- Sits inside a drone's plastic motor pod, against the underside of its 2 mm roof. It backs the motor's screws and carries the pod's lower cover.
- Datum: motor axis; the arm lies toward -x, mm.
- Motor: four M4 screws on a 36 circle, at 45° to the arm. Metal spacers, 8 across, fill the roof round them, and the screw heads are 7 across.
- Cover: three threaded posts at radius 28, at 0°, 120° and 240°, each with a 4.2 clinch shank.
- A rubber grommet for the motor's leads, 14 across, comes through at x=-27.
- Room: radius 34 at the roof.
- The motor pulls up with 46 N and vibrates.
- Required: 2,400 a year.

Plastic creeps under a screw, so the motor should clamp metal only: base, spacers, plate. A 46 mm disc is just wide enough for that, since the spacers reach a radius of 22 mm. The pull itself is small, 11.5 N a screw, and 2 mm of 6061-T6 takes it easily and holds the clinched posts.

Three arms, 11 mm wide, carry the posts at radius 28. They end at 33.5 mm, inside the pod's 34. Their roots are rounded by 2 mm against vibration.

A notch of 8 mm radius leaves 1 mm round the grommet. The middle, where nothing bears, is cut out to 22 mm. Everything lies in one plane, so the laser makes the whole part. It is then deburred and anodised.

The model, in build123d:

```python
"""Motor plate."""

from build123d import *

M4_CLEAR = 4.5
CLINCH = {3: (4.2, 6.3, 1.5), 4: (5.4, 7.9, 2)}  # thread: shank, body, height
COVER_SCREW_R = 28
MOTOR_PLATE, MOTOR_BOLT_D, LEAD_HOLE_X, GROMMET = (46, 2), 36, -27, (10, 7, 14, 2)  # hole, bore, flange, its height

with BuildPart() as plate:  # backs the pod's roof under the motor's screws and carries the cover's posts
    with BuildSketch() as plan:
        Circle(MOTOR_PLATE[0] / 2)
        with PolarLocations(COVER_SCREW_R / 2, 3):
            SlotCenterToCenter(COVER_SCREW_R, 11)
        with Locations((LEAD_HOLE_X, 0)):
            Circle(GROMMET[2] / 2 + 1, mode=Mode.SUBTRACT)
        fillet(plan.vertices().filter_by(lambda corner: abs(Vector(corner).length - MOTOR_PLATE[0] / 2) < 0.01), 2)
        Circle(11, mode=Mode.SUBTRACT)
        with PolarLocations(MOTOR_BOLT_D / 2, 4, 45):
            Circle(M4_CLEAR / 2, mode=Mode.SUBTRACT)
        with PolarLocations(COVER_SCREW_R, 3):
            Circle(CLINCH[3][0] / 2, mode=Mode.SUBTRACT)
    extrude(amount=MOTOR_PLATE[1])

result = plate.part
```
